Four finger actuators on the back of an exercise glove try to lift the front of their mounting plate off the hand. On the thumb's side, something has to tie the glove's lining down by passing between thumb and index finger to the palm. That is your part. It carries about 17 N.

Datum: the thumb's knuckle, x along the thumb, y away from the palm's middle, z out of the back of the hand. The side of the gloved hand passes near y = -6 at x = -4, and near y = -10 at x = 8. The bare palm lies near z = -2 at x = -5, and near z = 2 at x = 13. The lining comes down the side of the hand to z = 21 at x = -5, and to z = 12 at x = 13. A wrap round the ball of the thumb ends at x = -5.5 and is there to sew to, on the hand's side above z = 9 and in the palm beyond y = -28; between the two it stands off the hand, and the thumb comes out of it. A tape binds the edge in the palm, of wrap and strap alike. The index knuckle is at x = 27.5; stay behind x = 20 so that the finger can close.

Skin on both sides, constant movement. We build 400 gloves a year.

A strap between thumb and finger has to be flat, soft at the edges and unable to creep under 17 N. Ribbed knit on a woven backing, 1 mm thick, suits that once its cut edges are bound. It is cut flat and laid through the thumb's web on a last of the hand.

The knit is 18.5 mm wide, from x = -5.5 to 13. The load is then 17 / 18.5 = 0.9 N per mm of width, and the front edge with its tape stays 14 mm behind the index knuckle. The rear edge meets the thumb's wrap above the thumb, and again in the palm from y = -28 to -42, and is sewn to it at both places, so wrap and strap pull as one. The seam in the palm is only 14 mm long and may have to take the whole load: 17 / 14 = 1.2 N per mm.

From z = 27, where it laps the lining and is sewn to it, the strap runs down the side of the hand and on into the palm as far as y = -42. It follows the hand's side, not the thumb, so it does not tighten when the thumb bends.

Left as raw cuts, the front edge and the rear edge where it is free of the wrap, from z = 9 on the hand's side round to y = -28 in the palm, would not be soft: the woven backing would fray there and chafe the skin of the thumb's web. Both have a soft tape, 8 mm wide and 0.5 mm thick, folded over the edge and sewn down, in front from end to end and at the rear from one seam to the other. The front edge then lies at x = 13.5, still behind the limit of 20. At the rear the ball of the thumb leaves no room behind x = -5.5, so the knit is cut back by 0.5 mm under the tape; the 18 mm that are left carry 17 / 18 = 0.9 N per mm.

Where the front tape lies on the lining, it presses 0.5 mm into the mesh. At its end in the palm, the tape that binds the edge there crosses over it, and has to step up by 0.5 mm: that is asked of that tape's designer.

The model, in FreeCAD:

```python
"""Web strap."""

import math
import FreeCAD as App
import Part
from FreeCAD import Vector

THUMB_KNUCKLE = Vector(45.5, 45, -13)
THUMB_SPREAD = 23.5
HAND_BACK = 13.5
GLOVE_ROWS = [  # the inside of cuff, lining and gusset
    (-90, -35, 23, 12, 64, 2.2), (-58, -31, 23, 0, 47, 2.2), (-30, -28, 24, -9, 32, 2.3), (-10, -28, 26, -16, 20.5, (2.8, 2.4)),
    (8, -31, 29, -21, HAND_BACK, (4, 2.5)), (30, -37, 33, -21, HAND_BACK, (5, 2.6)), (55, -41, 37, -15, HAND_BACK, (6, 3)), (88, -41, 38, -9, HAND_BACK, (6, 3))]
PAD_T = 2  # neoprene laminate of cuff and cover, spacer mesh of lining and gusset
FAR = 120  # beyond any panel
WRAP_IN_HAND = App.Placement(THUMB_KNUCKLE, App.Rotation(Vector(0, 0, 1), THUMB_SPREAD))
WRAP_T = 1
WRAP_FRONT = -5.5
WEB_FRONT = 13
WRAP_EDGE = -42
WRAP_TOP = 27
WEB_BOX = ((WRAP_FRONT, WRAP_EDGE, -FAR), (WEB_FRONT, FAR, WRAP_TOP))
TAPE_W, TAPE_T = 8, 0.5  # soft tape, folded over the cut edges
HEM_W = (TAPE_W - WRAP_T) / 2  # what the folded tape covers on each side
SEAM_Y, SEAM_Z = -28, 9  # between these the rear edge is free of the wrap
TAPE_BOXES = [
    ((WEB_FRONT + TAPE_T - HEM_W, WRAP_EDGE, -FAR), (WEB_FRONT + TAPE_T, FAR, WRAP_TOP)),
    ((WRAP_FRONT, SEAM_Y, -FAR), (WRAP_FRONT + HEM_W, FAR, SEAM_Z))]  # the knit is cut back here: the thumb lies right behind


def spline(points, start, end):
    """A smooth cubic edge through points at the parameters 0, 1, 2 and so on, with start and end as its end derivatives."""
    n = len(points) - 1
    second, last_but_one = points[0] + start * (1 / 3), points[-1] - end * (1 / 3)
    right = [p * 12 for p in points[1:-1]]
    right[0] = right[0] - second * 3
    right[-1] = right[-1] - last_but_one * 3
    diagonal = [7.0] + [8.0] * (n - 3) + [7.0]
    for k in range(1, n - 1):
        f = 2 / diagonal[k - 1]
        diagonal[k] -= 2 * f
        right[k] = right[k] - right[k - 1] * f
    backward = [right[-1] * (1 / diagonal[-1])]
    for k in range(n - 3, -1, -1):
        backward.append((right[k] - backward[-1] * 2) * (1 / diagonal[k]))
    poles = [points[0], second, *backward[::-1], last_but_one, points[-1]]
    curve = Part.BSplineCurve()
    curve.buildFromPolesMultsKnots(poles, [4] + [1] * (n - 1) + [4], [float(k) for k in range(n + 1)], False, 3)
    return curve.toShape()


def section(x, y0, y1, z0, z1, n, mid):
    """The outline across X at x: y0 to y1 wide at height mid, z0 to z1 high. n: (above, below), 2 an ellipse, 3 full, 6 nearly square."""
    y, half, edges = (y0 + y1) / 2, (y1 - y0) / 2, []
    for high, power in zip((z1 - mid, z0 - mid), n):
        turns = [k * math.pi / 400 for k in range(401)]
        rise = [abs(math.sin(t)) ** (2 / power) if 0 < k < 400 else 0 for k, t in enumerate(turns)]
        fine = [Vector(x, y + half * math.copysign(abs(math.cos(t)) ** (2 / power), math.cos(t)), mid + high * r) for t, r in zip(turns, rise)]
        run = [0]
        for a, b in zip(fine, fine[1:]):
            run.append(run[-1] + (b - a).Length)
        points = [fine[0]]
        for k in range(1, 12):
            s = run[-1] * k / 12
            i = sum(r <= s for r in run) - 1
            points.append(fine[i] + (fine[i + 1] - fine[i]) * ((s - run[i]) / (run[i + 1] - run[i])))
        points.append(fine[-1])
        way = Vector(0, 0, math.copysign(run[-1] / 12, high))
        edges.append(spline(points, way, way * -1))
    return Part.Wire(edges)


def even(rows, least):
    """Rows at even steps, on curves that pass through the given ones and never overshoot them: a loft through uneven sections bulges."""
    flat = [(*r[:5], *(r[5] if isinstance(r[5], tuple) else (r[5], r[5])), r[6]) for r in rows]
    steps = [math.hypot(b[0] - a[0], max(abs(v - u) for u, v in zip(a[1:5], b[1:5]))) for a, b in zip(flat, flat[1:])]
    rates = [[(v - u) / h for u, v in zip(a, b)] for a, b, h in zip(flat, flat[1:], steps)]
    slopes = [rates[0], *([2 * p * q / (p + q) if p * q > 0 else 0 for p, q in zip(a, b)] for a, b in zip(rates, rates[1:])), rates[-1]]
    out, count = [], min(max(round(sum(steps) / 15), least), 40)
    for i in range(count):
        s, k = i * sum(steps) / (count - 1), 0
        while k < len(steps) - 1 and s > steps[k]:
            s, k = s - steps[k], k + 1
        t, h = s / steps[k], steps[k]
        r = [(1 + 2 * t) * (1 - t) ** 2 * a + t * (1 - t) ** 2 * h * p + t * t * (3 - 2 * t) * b + t * t * (t - 1) * h * q for a, b, p, q in zip(flat[k], flat[k + 1], slopes[k], slopes[k + 1])]
        out.append((*r[:5], (r[5], r[6]), r[7]))
    return out


def laid(rows, wall, least):
    """The rows moved in by wall, at even steps."""
    def slope(k, i):
        a, b = rows[max(k - 1, 0)], rows[min(k + 1, len(rows) - 1)]
        return (b[i] - a[i]) / (b[0] - a[0])

    moved = [(r[0], *(r[i] + wall * math.hypot(1, slope(k, i)) * (1 if i % 2 else -1) for i in range(1, 5)), r[5], (r[3] + r[4]) / 2) for k, r in enumerate(rows)]
    return even(moved, least)


def body(rows, wall=0.0, least=20):
    """A smooth solid along X through rows (x, y0, y1, z0, z1, n), cut square at both ends.
    With wall: the room inside. least: the fewest sections."""
    return Part.makeLoft([section(*r) for r in laid(rows, wall, least)], True, False, False, 8)


def box_between(low, high):
    """A box from corner to corner, to cut a panel from a shell."""
    return Part.makeBox(*(b - a for a, b in zip(low, high)), Vector(*low))


def web_last(out=0.0):
    """The hand in its cuff and lining, grown by out; in the wrap's frame."""
    return body(GLOVE_ROWS, -PAD_T - out).transformed(WRAP_IN_HAND.inverse().toMatrix())


inner = 0
outer = WRAP_T

# drawn with the knit that it encloses
tape_outside = web_last(outer + TAPE_T)
tape_inside = web_last(inner - TAPE_T)
tape = [tape_outside.common(box_between(*hem)).cut(tape_inside) for hem in TAPE_BOXES]

layer = web_last(outer).common(box_between(*WEB_BOX)).cut(web_last(inner))
layer = layer.multiFuse(tape).removeSplitter()

result = layer
Part.show(result)
```
